In a robot's elbow, a servomotor drives one of three nested shafts through a pair of spur gears. The smaller gear, on the motor, is to be designed. Distances are from the motor's flange face.

- Motor shaft: 24 mm, from a shoulder at 8 mm to its end at 55 mm, with an 8 × 7 mm key standing 3 mm proud and an M8 thread in the end.
- Mating gear: 58 teeth, module 2, 20° pressure angle, teeth from 50 to 66 mm, axis 90 mm away.
- Two other gears turn on that same far axis: one of 54 mm tip radius from 28 to 44 mm, and one of 66 mm tip radius from 72 to 88 mm. Touch neither.
- Motor and gear go in together through a 90 mm hole.
- Torque 10 N m continuous, 25 N m peak, both ways, up to 4,000 rpm, in grease.
- 2,000 a year.

A 90 mm centre distance at module 2 needs 90 teeth in all, so this gear has 32 and measures 68 mm over the tips. It passes the 90 mm hole.

The teeth run from 49 to 67 mm, 1 mm past the mate on each side, and stop 5 mm before the large neighbour. That puts them partly beyond the shaft's end. The gear is therefore a 40 mm hub with the teeth at its tip, and a 33 mm counterbore in the front takes the washer and M8 screw flush. The slim hub also clears the smaller neighbour by 16 mm.

Peak tooth force is 25 / 0.032 = 780 N, or about 70 MPa in bending over 16 mm of face. Wear at 4,000 rpm matters more, so 16MnCr5 is hobbed, broached for the key and case-hardened. The bore is ground afterwards to run true. Each tooth is thinned by 0.06 mm for backlash.

The part in FreeCAD (millimetres):

```python
"""J5 motor pinion."""

import math
import FreeCAD as App
import Part
from FreeCAD import Vector

PRESSURE_ANGLE = 20
MOTOR_SHAFT = 55
MOTOR_PILOT = 7
CASE_X = (100, 225)

module, teeth = 2, 32
backlash = 0.06  # off each mate: 0.12 a mesh
gear_start, gear_end = 150 - 1 - CASE_X[0], 166 + 1 - CASE_X[0]
start, seat = MOTOR_PILOT + 1, MOTOR_SHAFT + 1
hub, well, shaft = 40, 33, 24
key_wide, key_high, key_sunk = 8, 7, 4
lead = 0.5
tip_d = module * (teeth + 2)


def polar(radius, angle):
    return radius * math.cos(math.radians(angle)), radius * math.sin(math.radians(angle))


def spun(points):
    """A solid of revolution about the Z axis, from points (diameter, height)."""
    corners = [Vector(d / 2, 0, z) for d, z in points]
    face = Part.Face(Part.makePolygon(corners + corners[:1]))
    return face.revolve(Vector(0, 0, 0), Vector(0, 0, 1), 360)


def half_gap(r):
    """Degrees from the middle of a gap to its involute flank."""
    pitch_r, pressure = module * teeth / 2, math.radians(PRESSURE_ANGLE)
    roll = math.acos(min(pitch_r * math.cos(pressure) / r, 1))
    return math.degrees((math.pi * module / 2 + backlash) / (2 * pitch_r) + math.tan(roll) - roll - math.tan(pressure) + pressure)


def tooth_gap():
    """The gap between two involute teeth."""
    pitch_r = module * teeth / 2
    base_r, root_r, out_r = pitch_r * math.cos(math.radians(PRESSURE_ANGLE)), pitch_r - 1.25 * module, pitch_r + 1.2 * module

    def flank(r, side):
        x, y = polar(r, half_gap(r))
        return Vector(x, side * y, gear_start)

    low = max(base_r, root_r)
    radii = [low + (out_r - low) * k / 4 for k in range(5)]
    left = [flank(r, 1) for r in radii]
    right = [flank(r, -1) for r in reversed(radii)]
    left_curve, right_curve = Part.BSplineCurve(), Part.BSplineCurve()
    left_curve.interpolate(left)
    right_curve.interpolate(right)
    edges = [left_curve.toShape(), Part.makeLine(left[-1], right[0]), right_curve.toShape()]
    if low > root_r:
        edges.append(Part.makeLine(right[-1], flank(root_r, -1)))
    edges.append(Part.makeLine(flank(root_r, -1), flank(root_r, 1)))
    if low > root_r:
        edges.append(Part.makeLine(flank(root_r, 1), left[0]))
    return Part.Face(Part.Wire(edges)).extrude(Vector(0, 0, gear_end - gear_start))


outside = [
    (hub - 2 * lead, start),
    (hub, start + lead),
    (hub, gear_start),
    (tip_d - 2 * lead, gear_start),
    (tip_d, gear_start + lead),
    (tip_d, gear_end - lead),
    (tip_d - 2 * lead, gear_end),
]
inside = [
    (shaft + 2 * lead, start),
    (shaft, start + lead),
    (shaft, seat - lead),
    (shaft + 2 * lead, seat),
    (well, seat),
    (well, gear_end - lead),
    (well + 2 * lead, gear_end),
]
pinion = spun(outside + inside[::-1])

gap = tooth_gap()
gaps = [gap.rotated(Vector(0, 0, 0), Vector(0, 0, 1), (k + 0.5) * 360 / teeth) for k in range(teeth)]
pinion = pinion.cut(gaps)

keyway_top = shaft / 2 - key_sunk + key_high + 0.3
keyway = Part.makeBox(keyway_top, key_wide, seat - start, Vector(0, -key_wide / 2, start))
pinion = pinion.cut(keyway).removeSplitter()

result = pinion
Part.show(result)
```
